We need the right-hand post of a screw-driving robot's bridge. It stands against the outside of the base and holds the end of the beam. Heights are from its foot, depths from its front face.

- Base: M8 threads at depths 22 and 78, heights 24 and 93; 6 mm dowels at depth 50, same heights.
- Beam: M6 threads at depths 48 and 80, heights 404 and 486; 4 mm dowels at depth 90, same heights.
- The X motor's cable enters from the base at depth 50, height 59, and leaves into the beam at depth 70, height 445. A sensor lead leaves at depth 24, height 476.
- An M4 screw at depth 23, height 445 pulls the belt's idler toward the post.
- The carriage's bumper strikes at depth 9, height 414, with about 1.3 kN. A 1 mm sensor flag at height 476, depth 3.5 to 18, then runs up to 5 mm past the post's inner face.
- A front cover (two M4, heights 430 and 460, 12 mm from the post's inner face) and a top cap are screwed on.

200 a year; keys must reach every screw.

The post is a duct as well as a support, so I choose a hollow section, 37 x 100 mm and 495 mm long. At 200 a year, with a left-hand partner to share the die, an extrusion in 6063-T6 costs less than a welded or milled box.

The walls differ by duty. The inner one is 6 mm, because every bolt clamps it and the bumper strikes it. Front and rear are 7 mm and take the threads for beam cover and cap. The outer one is 3.5 mm.

Screw heads must bear on the inner wall, so holes of 14 and 11 mm in the outer wall let heads and keys through.

Bolt, dowel and cable holes are all milled from the inner face in one set-up, which keeps beam and base in line. The motor cable's holes are 30 mm, the sensor lead's is 5.5 mm. A slot 4 mm wide and 7 mm deep, which passes through the wall where the post is hollow, receives the flag.

The model, in FreeCAD:

```python
"""Right column. Origin: on the bench, under the middle of the robot's front edge. The post's foot is at z = 20, its front face at y = 470, its inner face at x = 336."""

import math
import FreeCAD as App
import Part
from FreeCAD import Vector

RIGHT, FRONT, UP = Vector(1, 0, 0), Vector(0, -1, 0), Vector(0, 0, 1)
PITCH = {3: 0.5, 4: 0.7, 5: 0.8, 6: 1, 8: 1.25}
CLEARANCE = {3: 3.4, 4: 4.5, 5: 5.5, 6: 6.6, 8: 9}
COUNTERBORE = {3: 6, 4: 8, 5: 9.5, 6: 11, 8: 14}
DOWEL_PLAY = 0.03


def grid(xs, ys, zs):
    return [Vector(x, y, z) for x in xs for y in ys for z in zs]


def both(value, middle=0):
    return (middle - value, middle + value)


BASE_HALF, BASE_BOTTOM = 336, 20
COLUMN_W, COLUMN_Y, COLUMN_TOP, COLUMN_WALL, COLUMN_CAP_T = 37, (470, 570), 515, 6, 2
COLUMN_OUT, COLUMN_MID, COLUMN_PADS = BASE_HALF + COLUMN_W, sum(COLUMN_Y) / 2, (44, 113)
DUCT_D, DUCT_Z, BEAM_DUCT_Y = 30, 79, 540  # cable ways through the columns
BEAM_Z = 465
BEAM_FRONT = 29
COLUMN_BOLTS = grid([BASE_HALF + COLUMN_WALL], both(28, COLUMN_MID), COLUMN_PADS)
COLUMN_DOWELS = grid([BASE_HALF], [COLUMN_MID], COLUMN_PADS)
BEAM_BOLTS = grid([BASE_HALF + COLUMN_WALL], (518, 550), both(41, BEAM_Z))
BEAM_DOWELS = grid([BASE_HALF], [560], both(41, BEAM_Z))
COLUMN_CAP_SCREWS = grid([BASE_HALF + COLUMN_W / 2], both(46.5, COLUMN_MID), [COLUMN_TOP])
BEAM_COVER_SCREWS = grid([348], [COLUMN_Y[0]], both(15, BEAM_Z))

RAIL_OFFSET = 31
WEB_T = 12
BELT_W = 15
HUB_L = 7
FLANGE_T = 1.2
BELT_PLAY = 0.8
PULLEY_LIFT = 1.5
BELT_MID = PULLEY_LIFT + HUB_L + FLANGE_T + BELT_PLAY + BELT_W / 2 - WEB_T
SENSOR_WAY_D = 5.5
FLAG_WAY_W = 4
FLAG_WAY_Z = (10, 26.5)
FLAG_WAY_DEPTH = 7
BEAM_FACE_Y = COLUMN_Y[0] + BEAM_FRONT
COLUMN_FLAG_WAY = Vector(BASE_HALF, BEAM_FACE_Y - sum(FLAG_WAY_Z) / 2, BEAM_Z + RAIL_OFFSET)
FLAG_WAY_CENTRES = FLAG_WAY_Z[1] - FLAG_WAY_Z[0] - FLAG_WAY_W
X_TENSION = [Vector(BASE_HALF + COLUMN_WALL, BEAM_FACE_Y - BELT_MID, BEAM_Z)]
SENSOR_WAYS = [Vector(BASE_HALF, BEAM_FACE_Y - 5, BEAM_Z + RAIL_OFFSET)]


def rounds(d, points, way, span):
    """A cylinder along way at each point, between the two heights of span."""
    return [Part.makeCylinder(d / 2, span[1] - span[0], p + way * span[0], way) for p in points]


def bore(d, points, way, depth, lead=0):
    """Holes from the points, with a lead-in chamfer at the mouth."""
    holes = rounds(d, points, way, (0, depth))
    if lead:
        holes += [Part.makeCone(d / 2 + lead, d / 2, lead, p, way) for p in points]
    return holes


def clear(d, points, out, grip, sink=0):
    """Clearance holes for screws whose heads bear at the points; sink counterbores them."""
    holes = rounds(CLEARANCE[d], points, out, (-grip, 0))
    if sink:
        holes += rounds(COUNTERBORE[d], points, out, (0, sink))
    return holes


def tap(d, mouths, out, reach=0, through=0):
    """Tapped holes for screws: through a wall of that thickness, or blind with room for the tap."""
    pitch = PITCH[d]
    depth = through or math.ceil(2 * (reach + 1.6 * pitch)) / 2
    holes = rounds(d, mouths, out, (-depth, 0))
    if not through:
        holes += rounds(d - pitch, mouths, out, (-depth - 2 * pitch, 0))
    return holes


def slot(length, width, centre, depth):
    """A round-ended slot along Y, cut towards +X; length is between the centres."""
    h, r = length / 2, width / 2
    a, b = centre + Vector(0, -h, -r), centre + Vector(0, h, -r)
    c, d = centre + Vector(0, h, r), centre + Vector(0, -h, r)
    wire = Part.Wire([
        Part.LineSegment(a, b).toShape(),
        Part.Arc(b, centre + Vector(0, h + r, 0), c).toShape(),
        Part.LineSegment(c, d).toShape(),
        Part.Arc(d, centre + Vector(0, -h - r, 0), a).toShape(),
    ])
    return Part.Face(wire).extrude(Vector(depth, 0, 0))


def round_uprights(shape, radius, corners):
    """Fillet the vertical edges that stand at the corners (x, y)."""
    edges = [e for e in shape.Edges
             if e.BoundBox.ZLength > 1
             and any(math.hypot(e.CenterOfMass.x - x, e.CenterOfMass.y - y) < 0.01 for x, y in corners)]
    return shape.makeFillet(radius, edges)


def grooves(x, depth):
    return [p for y in both(40, COLUMN_MID) for p in ((x, y - 1.5), (x + depth, y - 1), (x + depth, y + 1), (x, y + 1.5))]


height = COLUMN_TOP - BASE_BOTTOM

outer = [(BASE_HALF, COLUMN_Y[0]), (COLUMN_OUT, COLUMN_Y[0]), *grooves(COLUMN_OUT, -0.8), (COLUMN_OUT, COLUMN_Y[1]), (BASE_HALF, COLUMN_Y[1]),
         *reversed(grooves(BASE_HALF, 0.8))]
profile = Part.makePolygon([Vector(x, y, BASE_BOTTOM) for x, y in outer + outer[:1]])
part = Part.Face(profile).extrude(Vector(0, 0, height))
part = round_uprights(part, 3, [(COLUMN_OUT, y) for y in COLUMN_Y])

void_x = (BASE_HALF + COLUMN_WALL, COLUMN_OUT - 3.5)
void_y = (COLUMN_Y[0] + 7, COLUMN_Y[1] - 7)
void = Part.makeBox(void_x[1] - void_x[0], void_y[1] - void_y[0], height, Vector(void_x[0], void_y[0], BASE_BOTTOM))
void = round_uprights(void, 0.8, [(x, y) for x in void_x for y in void_y])

cuts = [void]
cuts += clear(8, COLUMN_BOLTS, RIGHT, COLUMN_WALL, sink=COLUMN_W)  # the heads pass through the outer wall
cuts += clear(6, BEAM_BOLTS, RIGHT, COLUMN_WALL, sink=COLUMN_W)
cuts += bore(4 + DOWEL_PLAY, BEAM_DOWELS, RIGHT, COLUMN_WALL)
cuts += bore(6 + DOWEL_PLAY, COLUMN_DOWELS, RIGHT, COLUMN_WALL, lead=0.3)
cuts += bore(DUCT_D, [Vector(BASE_HALF, COLUMN_MID, DUCT_Z), Vector(BASE_HALF, BEAM_DUCT_Y, BEAM_Z)], RIGHT, COLUMN_WALL)
cuts += tap(4, BEAM_COVER_SCREWS, FRONT, through=7)
cuts += tap(3, COLUMN_CAP_SCREWS, UP, reach=8 - COLUMN_CAP_T)
cuts += clear(4, X_TENSION, RIGHT, COLUMN_WALL)
cuts += rounds(COUNTERBORE[6], X_TENSION, RIGHT, (0, COLUMN_W))
cuts += rounds(SENSOR_WAY_D, SENSOR_WAYS, RIGHT, (0, COLUMN_WALL))  # the home sensor's lead
cuts.append(slot(FLAG_WAY_CENTRES, FLAG_WAY_W, COLUMN_FLAG_WAY, FLAG_WAY_DEPTH))  # the flag's way, inside the beam

for tool in cuts:
    part = part.cut(tool)

result = part.removeSplitter()
Part.show(result)
```
